Goods are set down on this loose cover, which lifts off the weighing frame of a 300 kg market scale for cleaning.
- Datum: centre of the frame's top face, z up, in mm.
- The frame is 410 x 510 with 33 mm corner radii, and 48 deep. Its top is a closed X-shaped deck, 4 thick, with four screw wells in it. Between the arms of the X, ribs cross open windows.
- Four rubber pads, 30 across, stand 0.8 proud of it at (±176, ±224).
- A 400 x 300 crate must sit flat either way round. A 404 x 506 mat is stuck on top.
- The sides must hide the frame, but stay above fixed parts at z -68 while everything sinks by up to 4.
- Load: 300 kg, spread.
- Wet produce, daily wiping.
- 20,000 a year, on presses of up to 200 tonnes.

Wet produce and wiping call for stainless steel, and I draw the pan in one piece from 1.2 mm sheet in grade 304. Cutting the blank needs about 2,200 mm x 1.2 x 480 MPa = 1.27 MN, or 130 tonnes.

The sheet isn't meant to span between the pads. Under load it sags 0.8 mm and lies on the frame's deck and ribs, which carry the goods. The price is that a heavy load on small feet between ribs will dent it.

At 420 x 520 mm it takes the crate both ways and leaves a gap of 3.8 mm round the frame. It can shift by √(3.8² - 3.0²) = 2.3 mm before the frame's top edge meets the inside of the bend. Corners of 38 mm radius let the metal draw, and the 5 mm top edge leaves 410 x 510 mm flat for the mat. The sides are 63 mm deep. They end at z -61, below the frame and 7 mm above the fixed parts. Hands lift the pan by this lower edge, and a square cut there would be sharp enough to cut them. So the edge is deburred after trimming, and its corners are rounded by 0.3 mm, inside and out.

CAD program (OpenSCAD, mm):

```openscad
// Pan. The origin is the centre of its top face, 2 mm above the frame's top (0.8 mm of pad and 1.2 mm of sheet).

$fn = 96;

PAN_W = 420;
PAN_L = 520;
PAN_H = 63;
PAN_R = 38;
PAN_T = 1.2;
PAN_EDGE = 5;
RIM_R = 0.3;  // on both corners of the lower edge, by which hands lift the pan

ARC_STEPS = 12;
eps = 0.01;

function arc(x, z, r, from, to) = [
    for (i = [0 : ARC_STEPS])
        let (a = from + (to - from) * i / ARC_STEPS)
        [x + r * cos(a), z + r * sin(a)]
];

module at_corners() {
    for (x = [-1, 1], y = [-1, 1])
        translate([x * (PAN_W / 2 - PAN_R), y * (PAN_L / 2 - PAN_R), 0])
            children();
}

// The lower edge is rounded by rim; with no rim, the form runs out below the pan.
module pan_form(inset, rim = 0) {
    r = PAN_R - inset;
    edge = PAN_EDGE - inset;
    bottom = rim > 0 ? -PAN_H : -PAN_H - eps;

    hull()
        at_corners()
            rotate_extrude()
                polygon(concat(
                    [[0, bottom]],
                    rim > 0 ? arc(r - rim, bottom + rim, rim, -90, 0) : [[r, bottom]],
                    arc(r - edge, -inset - edge, edge, 0, 90),
                    [[0, -inset]]
                ));
}

// Half section of the opening, flared around the rim's inner corner.
module flare_section(x) {
    polygon(concat(
        [[0, -PAN_H - eps], [x + RIM_R, -PAN_H - eps]],
        arc(x + RIM_R, -PAN_H + RIM_R, RIM_R, 270, 180),
        [[0, -PAN_H + RIM_R]]
    ));
}

module flare_bar(width, length) {
    rotate([90, 0, 0])
        linear_extrude(height = length, center = true) {
            flare_section(width / 2 - PAN_T);
            mirror([1, 0]) flare_section(width / 2 - PAN_T);
        }
}

module rim_flare() {
    at_corners()
        rotate_extrude()
            flare_section(PAN_R - PAN_T);
    flare_bar(PAN_W, PAN_L - 2 * PAN_R);
    rotate([0, 0, 90])
        flare_bar(PAN_L, PAN_W - 2 * PAN_R);
}

module pan() {
    difference() {
        pan_form(0, RIM_R);
        pan_form(PAN_T);
        rim_flare();
    }
}

pan();
```
